- Holds an M18 inductive switch beside the square socket by which a lifting head hangs. When the head lands, the mast slides up to 30 further in and a flag on it covers the switch.
- The socket is a 50 mm square steel tube. The switch stands 53 out from its side face, 95 below its rim, and looks horizontally, parallel to that face.
- The trip point is set at assembly, so the switch needs about 15 of vertical adjustment each way.
- One on each side of the socket, so the switch can go on either.
- Only the switch's 70 g and an occasional knock load it.
- 60 a year.

Adjustment shapes this part. The switch clamps between two nuts, so a plain slot lets it slide and lock at any height. The slot is 18.5 wide and 52 long, which gives an M18 body 17 mm of travel each way.

Its centre line lies 53 from the edge that is welded to the socket. The tab is 72 deep, which leaves nearly 10 mm of steel outside the slot, and 66 high, with 7 above and below it. The straight 66 mm edge gives the weld a good length against knocks. The two outer corners are rounded to 12 because hands reach in here.

It is a flat 5 mm S235 blank, cut by laser in one pass with its slot. It has no bend or thread, so the same blank fits either side of the socket.

The model, in CadQuery:

```python
"""Switch tab."""

import cadquery as cq

SWITCH_D = 18
SOCKET_W = 50
TAB_X, TAB_Y, TAB_T = 72, 66, 5
TAB_SLOT_X = 78

tab = (
    cq.Workplane("XY")
    .box(TAB_X, TAB_Y, TAB_T, centered=(False, True, False))
    .edges("|Z and >X")
    .fillet(12)
    .faces(">Z")
    .workplane(origin=(TAB_SLOT_X - SOCKET_W / 2, 0, 0))
    .slot2D(TAB_Y - 14, SWITCH_D + 0.5, 90)
    .cutThruAll()
)

result = tab
```
